- Purpose: holds the end of a pleated guide cover on a moving saddle, so that the cover is drawn out and pushed together.
- Datum: the top edge of the saddle's end face, at the middle of its width.
- Saddle: two M5 threads in its top, 18 mm in from the end face and 60 mm to each side of the middle.
- Cover: a flat end stiffener, 236 mm wide, stands in the plane of the end face from 30 to 54 mm above the datum. It must pull off by hand for cleaning.
- Fixed shelves under the cover's edges leave a gap of 200 mm, through which this part travels.
- Room: a lock nut, 18 mm across flats, stands on the saddle's top at the middle of its width, 45 mm in from the end face. A column's foot plate begins 75 mm in from the end face, and a cover passes 60 mm above the saddle.
- Load: allow 30 N of pull or push.
- Number: 40 a year.

A folded angle joins the saddle's top to the upright end of the cover. It is laser-cut from 1.9 mm steel sheet and zinc plated.

The width follows from the shelves: 192 mm leaves 4 mm on each side of the 200 mm gap. The upright is 53.9 mm high, so it backs the stiffener over its whole height and stays below the cover that passes at 60. Its face is plain, because hook-and-loop tape holds the fabric and can be pulled apart.

The foot runs 28 mm inward, 10 mm past its two 5.5 mm holes. It stays 6.6 mm short of the lock nut's corners and well short of the column. A 30 N pull at 42 mm height gives 1,260 / (192 × 1.9² / 6) = 11 MPa, and bends the upright by a few hundredths of a millimetre.

The part in build123d (millimetres):

```python
"""Bellows angle."""

import math
from build123d import *

UP = (0, 0, 1)
HANGING = (Align.CENTER, Align.CENTER, Align.MAX)
SIDES = (-1, 1)


def frame(origin, z, x=None):
    """A place whose z points the given way."""
    return Location(Plane(origin=origin, z_dir=z, x_dir=x))


def spots(way, points):
    """Places of screws or holes: heads toward way, shanks away from it."""
    return [frame(p, way) for p in points]


def sunk(places, depth):
    return [p * Pos(0, 0, -depth) for p in places]


CLEAR = {3: 3.4, 4: 4.5, 5: 5.5, 6: 6.6, 8: 9, 10: 11, 12: 13.5}
COUNTERBORE = {3: 6.5, 6: 11, 8: 15, 12: 20}
HOUSING_T = 1.9
GUIDE_Z = 536
HOUSING_Z = 656
SHELF_DOWN = 28
SADDLE_T = 28
SADDLE_GAP = 36
SADDLE_TOP = GUIDE_Z + SADDLE_GAP + SADDLE_T
BELLOWS_H = 24
BELLOWS_LIP = 200
BELLOWS_Z = HOUSING_Z - SHELF_DOWN + HOUSING_T
BELLOWS_SCREWS = spots(UP, [(-18, s * 60, HOUSING_T) for s in SIDES])


def drill(d, depth, places):
    with Locations(*places):
        Cylinder(d / 2, depth, align=HANGING, mode=Mode.SUBTRACT)


def clear(m, grip, places, counterbore=0, series=CLEAR):
    """Clearance holes under screw heads, with a counterbore above the head's seat."""
    drill(series[m], grip + 0.4, sunk(places, -0.2))
    if counterbore:
        drill(COUNTERBORE[m], counterbore, sunk(places, -counterbore))


def path(points, radii):
    """The edges of a line through points whose inner corners are rounded."""
    points, edges = [Vector(*p) for p in points], []
    last = points[0]
    for before, corner, after, r in zip(points, points[1:], points[2:], radii):
        a, b = (before - corner).normalized(), (after - corner).normalized()
        half = math.radians(a.get_angle(b)) / 2
        start, stop = corner + a * (r / math.tan(half)), corner + b * (r / math.tan(half))
        if (start - last).length > 1e-6:
            edges.append(Edge.make_line(last, start))
        if r:
            edges.append(Edge.make_three_point_arc(start, corner + (a + b).normalized() * (r / math.sin(half) - r), stop))
        last = stop
    return edges + ([Edge.make_line(last, points[-1])] if (points[-1] - last).length > 1e-6 else [])


def bent(points, t, radii=None, plane=Plane.XY):
    """The section of a bent sheet that lies on the left of the line through points; radii are inside radii, one thickness if not given."""
    points = [Vector(*p) for p in points]
    lefts = [Vector(0, 0, 1).cross(b - a).normalized() for a, b in zip(points, points[1:])]
    mitres = [(a + b) / (1 + a.dot(b)) for a, b in zip(lefts, lefts[1:])]
    others = [p + n * t for p, n in zip(points, [lefts[0], *mitres, lefts[-1]])]
    turns = [a.cross(b).Z > 0 for a, b in zip(lefts, lefts[1:])]
    radii = [r or t for r in radii or [t] * len(turns)]
    near = path([tuple(p) for p in points], [r + t * left for r, left in zip(radii, turns)])
    far = path([tuple(p) for p in others], [r + t * (not left) for r, left in zip(radii, turns)])
    face = Face(Wire([*near, Edge.make_line(points[-1], others[-1]), *far, Edge.make_line(others[0], points[0])]))
    return plane * (face if face.normal_at().Z > 0 else -face)


with BuildPart() as part:
    extrude(bent([(-28, 0), (0, 0), (0, BELLOWS_Z + BELLOWS_H - SADDLE_TOP)], HOUSING_T, plane=Plane.XZ), BELLOWS_LIP / 2 - 4, both=True)
    clear(5, HOUSING_T, BELLOWS_SCREWS)

result = part.part
```
